Along a welding robot's arm, a 15 mm welding cable and an 8 mm gas hose lie side by side in a split rubber insert, which must be held down on a flat plate so that neither creeps as the arm swings. The insert is 32 mm wide, 14 mm long along the cables and 21.2 mm high when free, and grips properly when squeezed to 19 mm; the plate has two M4 threads, 25 mm to each side of the insert's middle. Spatter and grinding dust fall on it, the insert is changed from time to time, and at two per robot 800 are needed a year.

The clamp's inside height sets the grip. Made 19 mm high and 32 mm wide, it squeezes the insert by a tenth once its feet are screwed flat on the plate, so the fitter has nothing to adjust.

I cut it from 1.5 mm stainless 304 and bend it four times into a hat shape. Stainless needs no coating that spatter could burn off. The strip is 16 mm wide, 1 mm more than the insert at each side.

The inside bend radius is 1.5 mm, equal to the thickness. The feet reach 31 mm from the middle. A 7 mm screw head at 25 mm then sits flat, 2.5 mm clear of the bend.

The holes are 5 mm for M4 screws, which takes up the spread of four bends. Undoing two screws frees the insert.

CAD program (OpenSCAD, mm):

```openscad
// Cable clamp.

$fn = 96;
eps = 0.01;

CLAMP_T = 1.5;
SADDLE_PITCH = 50;

CLAMP_WIDTH = 16;
CLAMP_HALF = 16;
CLAMP_RISE = 19;
CLAMP_END = 31;
SADDLE_SCREW_D = 5;

t = CLAMP_T;
r = CLAMP_T;  // inside bend radius

function arc(at, r, from, to, steps = $fn / 4) =
    [for (k = [0:steps]) let (a = from + (to - from) * k / steps) at + r * [cos(a), sin(a)]];

// Centres of the bends at the top and at the foot
top = [CLAMP_HALF - r, CLAMP_RISE - r];
foot = [CLAMP_HALF + r + t, r + t];

right = concat(
    arc(top, r, 90, 0),
    arc(foot, r + t, 180, 270),
    [[CLAMP_END, 0], [CLAMP_END, t]],
    arc(foot, r, 270, 180),
    arc(top, r + t, 0, 90)
);
left = [for (k = [len(right) - 1:-1:0]) [-right[k][0], right[k][1]]];

// Plain holes in a sheet, down from z = 0
module hole(d, depth) {
    translate([0, 0, -depth - eps])
        cylinder(d = d, h = depth + 2 * eps);
}

module clamp() {
    difference() {
        rotate([90, 0, 0])
            linear_extrude(CLAMP_WIDTH, center = true)
                polygon(concat(right, left));
        for (side = [1, -1])
            translate([side * SADDLE_PITCH / 2, 0, t])
                hole(SADDLE_SCREW_D, t);
    }
}

clamp();
```
